- Inboard half of a small gearmotor's housing. Datum: output axis on the joint plane, x forward, z into this half; mm.
- Body pattern: 9.4 deep, 22.5 high, M3 holes at (-20.5, ±8.75).
- Other half: 1.7 sockets at (8.2, ±8.4) and (-24, ±9.2); tapping screws 1.7 at (-23.2, ±5.2) reach z 6.4.
- Shaft journal 6.7 at the origin, collar face at z 8.05; 52 N when the robot is leaned on at its middle.
- Idler axle 2 x 17.8 at x -11, its far seat's floor at z -10. A gear 17.8 across presses on a ring 4.6 across at z 6.4.
- Motor: along x, front face at x -26, 20.1 across, 15.1 over flats, boss 6.1; it must not turn.
- Motor strap: 1 thick, eye 3.2 wide, pulls rearward at x -30.
- Gears in plastic-safe grease, indoors. 20,000 a year.

Bearing, motor seat, pegs and hook all belong in one piece, so it is an ABS moulding with 1.2 mm walls, 1.05 mm at the thinnest in the neck, and 0.6 degree draft.

The shaft runs in a plain 6.8 mm bore. A boss rises to z 6.4 to take the gear's thrust, with a blind seat in it that ends at z 8. Seat to seat is then 18 mm, so the 17.8 mm axle never holds the halves apart.

A neck 11 mm long keeps the motor from turning by its flats, with 0.1 mm of play, and a 6.2 mm hole centres its boss. The strap's hook stands on the neck. A window beneath its lip lets the mould's core form the underside, so the hook needs no slide.

Four 1.6 mm pegs, 2.5 mm long, align the halves. The screws cut their own thread in 1.35 mm pilots, 7.4 mm deep. The solid rear corners are cored from outside.

The model, in CadQuery:

```python
"""Gearbox case. The inboard half, with the pegs and the screws' pilot holes."""

import math
import cadquery as cq

DRAFT = 0.6
BOX_H, BOX_T, BOX_NOSE, BOX_BACK, BOX_WALL = 22.5, 18.8, 11.2, 26, 1.2  # TT gearmotor body
BOX_NOSE_R, BOX_BACK_R, BOX_EDGE_R = 5, 1.6, 0.5
BOX_FLOOR = BOX_T / 2 - BOX_WALL
BOLT_X, BOLT_SPAN, BOLT_HOLE, BOLT_BOSS = -20.5, 17.5, 3.1, 5.4  # TT gearmotor fixing
LUG_W, LUG_L, LUG_T, LUG_HOLE = 5, 5, 2.6, 2.6
NECK_L, NECK_D, NECK_T = 11, 22.3, 17.4
HOOK_X, HOOK_L, HOOK_W, HOOK_LIP, HOOK_GAP, HOOK_T = -31, 2, 3, 1, 1.3, 1
PEG_AT, REAR_PEG_AT, PEG_D, PEG_L, PEG_POST = (8.2, 8.4), (-24, 9.2), 1.6, 2.5, 2
SOCKET_L = 7.5
CASE_SCREW_AT = (-23.2, 5.2)
CASE_SCREW_L = 14
CASE_BOSS = 4
CASE_PILOT = 1.35
CASE_SINK = (3.5, 1.8)
CASE_SEAT = BOX_T / 2 - CASE_SINK[1]
JOURNAL_BORE = 6.8
RUN = 0.2
SLIP = 0.1
PIN_PLAY = 0.05
LEAD_IN = 0.3
AXLE_D = 2
IDLER_FOOT = 8  # the floor of the idler axle's seat in the case, from the joint of the halves
IDLER_X = -11  # TT gearmotor: under its locating pip
HUB_D = 4.6
CROWN_FOOT = -6.4
CAN_D = 20.1
CAN_FLATS = 15.1
FRONT_BOSS = (6.1, 1.6)
UP = (True, True, False)
SLOPE = math.tan(math.radians(DRAFT))


def pair(x, y):
    """A place and its mirror image across the x axis."""
    return [(x, y), (x, -y)]


def turned(points):
    """A solid of revolution about z from (radius, z) corners."""
    return cq.Workplane("XZ").polyline(points).close().revolve(360, (0, 0, 0), (0, 1, 0))


def bore(diameter, z0, z1):
    """A hole up z with a lead-in at z0."""
    r = diameter / 2
    return turned([(0, z0), (r + LEAD_IN, z0), (r, z0 + LEAD_IN), (r, z1), (0, z1)])


def copies(body, points):
    """The body at each of the points."""
    shape = body.val()
    return cq.Workplane().pushPoints(points).eachpoint(lambda loc: shape.moved(loc))


def box_plan(inset):
    return (
        cq.Sketch()
        .push([((BOX_NOSE - BOX_BACK) / 2, 0)])
        .rect(BOX_NOSE + BOX_BACK - 2 * inset, BOX_H - 2 * inset)
        .reset()
        .vertices(">X")
        .fillet(BOX_NOSE_R - inset)
        .reset()
        .vertices("<X")
        .fillet(BOX_BACK_R - inset / 2)
        .reset()
    )


def neck_half(diameter, flats, x0, x1):
    """Half of a flat-sided round bar along x, its ends drafted."""
    bar = cq.Workplane("YZ").circle(diameter / 2).extrude(2 * abs(x0), both=True)
    return (
        cq.Workplane()
        .center((x0 + x1) / 2, 0)
        .rect(x1 - x0, 2 * diameter)
        .extrude(flats / 2, taper=DRAFT)
        .intersect(bar)
    )


def motor_room(beyond=1):
    return neck_half(CAN_D + SLIP, CAN_FLATS + SLIP, -BOX_BACK - NECK_L - beyond, -BOX_BACK)


def corner_bosses(x, y, diameter, way):
    """Bosses round (x, y) and its mirror image, filled out to the walls; way is the x direction of the corner."""
    reach = (BOX_H - diameter) / 2
    plan = (
        cq.Sketch()
        .push(pair(x + way * reach, y + reach))
        .rect(BOX_H, BOX_H)
        .reset()
        .vertices()
        .fillet(diameter / 2)
        .reset()
    )
    return cq.Workplane().placeSketch(plan).extrude(BOX_T / 2, taper=-DRAFT)


def gear_room(nose_boss):
    """The hollow of one half, round the bosses in its corners."""
    return (
        cq.Workplane()
        .placeSketch(box_plan(BOX_WALL))
        .extrude(BOX_FLOOR, taper=DRAFT)
        .faces(">Z")
        .edges()
        .fillet(BOX_WALL / 3)
        .cut(corner_bosses(BOLT_X, BOLT_SPAN / 2, BOLT_BOSS, -1))
        .cut(corner_bosses(*CASE_SCREW_AT, CASE_BOSS, -1))
        .cut(corner_bosses(*PEG_AT, nose_boss, 1))
    )


def hook_window():
    """Where the mould's core passes through the neck to form the underside of the hook."""
    return cq.Workplane(origin=(HOOK_X + HOOK_L / 2, 0, CAN_FLATS / 2 - 1)).box(
        HOOK_LIP + LEAD_IN,
        HOOK_W + 2 * LEAD_IN,
        (NECK_T - CAN_FLATS) / 2 + 1 + HOOK_GAP,
        centered=(False, True, False),
    )


def housing_half(nose_boss):
    """What case and cover have in common: open side down on z = 0."""
    half = (
        cq.Workplane()
        .placeSketch(box_plan(0))
        .extrude(BOX_T / 2, taper=DRAFT)
        .faces(">Z")
        .edges()
        .fillet(BOX_EDGE_R)
        .union(neck_half(NECK_D, NECK_T, -BOX_BACK - NECK_L, -BOX_BACK + BOX_WALL))
    )
    lug = cq.Workplane(origin=(BOX_NOSE + LUG_L / 2 - BOX_WALL / 4, 0, 0)).box(
        LUG_L + BOX_WALL / 2, LUG_W, LUG_T / 2, centered=UP
    )
    lug_hole = cq.Workplane(origin=(BOX_NOSE + LUG_L / 2, 0, 0)).circle(LUG_HOLE / 2).extrude(LUG_T / 2, both=True)
    half = half.union(lug).cut(lug_hole)

    # hook for the strap
    hook = (
        cq.Workplane(origin=(HOOK_X, 0, NECK_T / 2))
        .box(HOOK_L, HOOK_W, HOOK_GAP, centered=UP)
        .union(
            cq.Workplane(origin=(HOOK_X + HOOK_LIP / 2, 0, NECK_T / 2 + HOOK_GAP)).box(
                HOOK_L + HOOK_LIP, HOOK_W, HOOK_T, centered=UP
            )
        )
        .faces(">Z")
        .edges("<X")
        .chamfer(0.8 * HOOK_T)
    )
    half = half.union(hook)

    for hollow in (gear_room(nose_boss), motor_room(), hook_window()):
        half = half.cut(hollow)

    # centres the motor's boss, and lets its pinion through
    boss_hole = (
        cq.Workplane("YZ", origin=(-BOX_BACK, 0, 0))
        .circle((FRONT_BOSS[0] + SLIP) / 2)
        .extrude(2 * BOX_WALL, both=True)
    )
    bolt_holes = (
        cq.Workplane()
        .pushPoints(pair(BOLT_X, BOLT_SPAN / 2))
        .circle(BOLT_HOLE / 2 + BOX_T / 2 * SLOPE)
        .extrude(BOX_T / 2, taper=DRAFT)
    )
    return half.cut(boss_hole).cut(bore(JOURNAL_BORE, BOX_FLOOR, BOX_T)).cut(bolt_holes)


seat = -CROWN_FOOT  # the mesh presses the crown gear on it
hub = cq.Workplane(origin=(IDLER_X, 0, seat)).circle(HUB_D / 2).extrude(BOX_FLOOR - seat)
peg = turned([(0, 0), (PEG_D / 2, 0), (PEG_D / 2, LEAD_IN - PEG_L), (PEG_D / 2 - LEAD_IN, -PEG_L), (0, -PEG_L)])
# the rear corners are cored out from outside
sockets = (
    cq.Workplane(origin=(0, 0, BOX_T / 2 - SOCKET_L))
    .pushPoints(pair(*REAR_PEG_AT))
    .circle((PEG_D + RUN) / 2 - SOCKET_L * SLOPE)
    .extrude(SOCKET_L, taper=-DRAFT)
)

case = (
    housing_half(PEG_POST)
    .union(hub)
    .cut(bore(AXLE_D + PIN_PLAY, seat, IDLER_FOOT).translate((IDLER_X, 0, 0)))
    .union(copies(peg, pair(*PEG_AT) + pair(*REAR_PEG_AT)))
    .cut(sockets)
    .cut(copies(bore(CASE_PILOT, 0, CASE_SCREW_L - CASE_SEAT + 1), pair(*CASE_SCREW_AT)))
)

result = case
```
